The main spring of a toy air launcher is 8 mm across, of 0.7 mm wire and 93 mm long when free, and would buckle unsupported; this part seats and guides it, and must go in from behind after the case is shut. With the spring's seat as datum, the case's rear wall lies 1.6 to 3.1 mm behind it and has an 8.7 mm round port with side slots that span 12.6 mm and narrow to 5.4 mm at their ends. A fixed rib, 1 mm thick and in line with the side slots, ends 3.6 mm behind the datum and can stop rotation, while the piston's floor comes as near as 32.6 mm ahead at full draw, when the spring pushes with 11.2 N. Make 100,000 a year.

A part that enters through a port and then bears on the inside of the same wall suggests a bayonet. Two lugs, 12 mm over their ends and 5 mm wide, pass the slots. After a quarter turn they lie behind solid wall, and the spring itself presses them against it.

A boss of 8.4 mm fills the port. Its tail has a slot 1.6 mm wide for a driver, and the fixed rib later enters that slot by 1.4 mm, so the guide cannot turn back.

The stem runs inside the spring. It tapers from 6.1 to 5.6 mm within the coil's 6.6 mm bore, so the coils slide freely, and it ends at 26.5 mm, 6 mm short of the piston. Acetal keeps friction low on the moving coils. The stem is hollow to keep its walls even, and the mould parts under the lugs.

The model, in build123d:

```python
"""Spring guide. It goes in from behind when the case is shut, and locks by a quarter turn; the fixed rib then lies in its driver's slot."""

import math
from build123d import *

GUIDE_BOSS, GUIDE_LUGS, GUIDE_TAIL = 8.4, (5, 12), 5  # bayonet of the spring guide


def inset(points, by):
    ring = [Vector(p) for p in points]
    hand = math.copysign(1, sum(a.cross(b).Z for a, b in zip(ring, ring[1:] + ring[:1])))
    inward = [Vector(a.Y - b.Y, b.X - a.X).normalized() * hand for a, b in zip(ring, ring[1:] + ring[:1])]
    return [p + (inward[k - 1] + inward[k]) * (by / (1 + inward[k - 1].dot(inward[k]))) for k, p in enumerate(ring)]


def outline(plane, points, wall=0.0, arcs=()):
    """A closed sketch through points, moved in by wall; the points listed in arcs are the middles of arcs."""
    ring, edges = inset(points, wall), []
    for k, (point, after) in enumerate(zip(ring, ring[1:] + ring[:1])):
        if k in arcs:
            edges.append(Edge.make_three_point_arc(ring[k - 1], point, after))
        elif (k + 1) % len(ring) not in arcs:
            edges.append(Edge.make_line(point, after))
    with BuildSketch(plane) as sketch:
        make_face(edges)
    return sketch.sketch


def block(x0, x1, y0, y1, z0, z1):
    return Solid.make_box(x1 - x0, y1 - y0, z1 - z0, Plane((x0, y0, z0)))


def turned(points, plane=Plane.XY, arcs=()):
    """A profile of (radius, height) revolved about the plane's normal."""
    with BuildPart() as feature:
        revolve(outline(Plane.XZ, points, arcs=arcs), Axis.Z)
    return feature.part.moved(plane.location)


r, (lug_w, lug_l) = GUIDE_BOSS / 2, GUIDE_LUGS
with BuildPart() as guide:
    add(turned([(1.9, -GUIDE_TAIL), (r - 0.05, -GUIDE_TAIL), (r, -1.55), (r, 0), (3.05, 0), (2.78, 25.5), (2.3, 26.5), (1.45, 26.5)]))
    add(block(-lug_w / 2, lug_w / 2, -8, 8, -2, 0) & turned([(r - 1, -1.55), (lug_l / 2, -1.55), (lug_l / 2, 0), (r - 1, 0)]))
    add(block(-5, 5, -0.8, 0.8, -GUIDE_TAIL, 1.8 - GUIDE_TAIL), mode=Mode.SUBTRACT)

result = guide.part
```
